Four air hoses leave a valve plate on a robot's forearm and hang free to the gripper. Design a holder for the clamp that takes their pull, so that the fittings don't.

The plate is 6 mm thick and has two M6 threads, 16 apart, on a line that crosses its edge at 45°, near a corner. The edge is 13 mm beyond the outer thread. The clamp has a single M6 hole and holds a bundle of 15 mm, whose centre comes 55 mm above the plate. Its screw belongs 26 mm beyond the outer thread, 12 mm off the threads' line on the side away from the corner, and 40 mm above the plate, and it faces outward.

The hoses weigh next to nothing, but reckon with 200 N if one catches on a casting. Dusty hall. 300 a year.

The clamp has to stand clear of the plate's edge and above it, so an angle is the simplest shape. I laser-cut a strip of S235, 40 wide and 6 thick, and bend it once. It is powder coated against the hall's dirt.

The foot is 50 long, with two 6.6 holes at 26 and 42 from the leg's outer face, so the middle of the leg stands beyond the plate. The leg is 52 high. The clamp's M6 thread is cut straight into it, 40 up and 12 off the middle; 6 mm of steel gives six turns, so no nut is needed.

A snagged hose pulls with 200 N at 55 mm, which is 11 N m. Across a screw hole in the foot 33 mm of width is left, and the stress there is 55 MPa. The bend has an inside radius of 6, equal to the thickness, so the steel doesn't crack.

The part in OpenSCAD (millimetres):

```openscad
// Hose bracket.
//
// The origin is level with the plate's top, in the middle of the leg's outer face. x runs inward along the foot,
// with the outer thread at 26; y points to the side on which the plate's corner lies.

$fn = 96;
eps = 0.01;

clear = 6.6;  // for M6
bracket_wide = 40;
bracket_thick = 6;
holes = [26, 42];
foot = 50;
leg = 52;
clamp_screw = 6;
clamp_place = [0, -12, leg - 12];  // where the clamp's screw goes into the leg's outer face

t = bracket_thick;

function arc(centre, r, start, end, steps = $fn / 4) =
    [for (i = [0:steps]) let (a = start + (end - start) * i / steps) centre + r * [cos(a), sin(a)]];

module profile() {
    bend = [2 * t, 2 * t];
    polygon(concat(
        arc(bend, 2 * t, 180, 270),
        [[foot, 0], [foot, t]],
        arc(bend, t, 270, 180),
        [[t, leg], [0, leg]]
    ));
}

module bracket_screws() {
    for (x = holes)
        translate([x, 0, -eps])
            cylinder(d = clear, h = t + 2 * eps);
}

module bracket_thread() {
    translate(clamp_place - [eps, 0, 0])
        rotate([0, 90, 0])
            cylinder(d = clamp_screw, h = t + 2 * eps);
}

difference() {
    rotate([90, 0, 0])
        linear_extrude(bracket_wide, center = true)
            profile();
    bracket_screws();
    bracket_thread();
}
```
